Seven of these link the passes of a refrigerant condenser into one path, 14,000 a year. Each connects two parallel copper tubes, 31.75 mm between centres, with a bore of 6.44 mm and ends that lie level, and carries R404A at up to 32 bar. Measured outward from those ends, a cabinet panel stands 28.9 mm away; inward, a silver-brazed joint needs 8 mm of overlap, and it is made by hand with a torch after the tubes are fixed in their fins.

The link has to turn the refrigerant round in less than 29 mm and give a torch two clean joints. I bend it from copper tube, 6.35 x 0.75 mm, which slides straight into the 6.44 mm bores. The 0.09 mm difference draws the silver alloy in, and neither tube needs a flared socket.

Each leg is 13 mm long: 8 mm goes into the joint and 5 mm stays outside. That keeps the bend, which is never quite round, out of the bore, and leaves the braze visible all round.

The spacing of the tubes sets the radius at 15.9 mm, 2.5 times the tube's diameter. The bend then stands 5 + 15.9 + 3.2 = 24.1 mm out, 4.9 mm from the panel.

Bending stretches the outer wall by about a fifth, to 0.62 mm. At 32 bar the stress there is 3.2 x 6.35/(2 x 0.62) = 16 MPa, which copper softened by the torch still carries easily.

CAD program (CadQuery, mm):

```python
"""Return bend. z = 0 is where the bend begins; the tubes' ends lie at z = -5, and +z points outward to the panel."""

import cadquery as cq

LINE = 6.35
TUBE_WALL = 0.75
SOCKET = 8
TUBE_PITCH = 31.75


def u_path(leg):
    return (
        cq.Workplane("XZ")
        .moveTo(TUBE_PITCH / 2, -leg)
        .lineTo(TUBE_PITCH / 2, 0)
        .threePointArc((0, TUBE_PITCH / 2), (-TUBE_PITCH / 2, 0))
        .lineTo(-TUBE_PITCH / 2, -leg)
    )


leg = SOCKET + 5
path = u_path(leg)
d = LINE
wall = TUBE_WALL

result = (
    cq.Workplane("XY", origin=(TUBE_PITCH / 2, 0, -leg))
    .circle(d / 2)
    .circle(d / 2 - wall)
    .sweep(path)
)
```
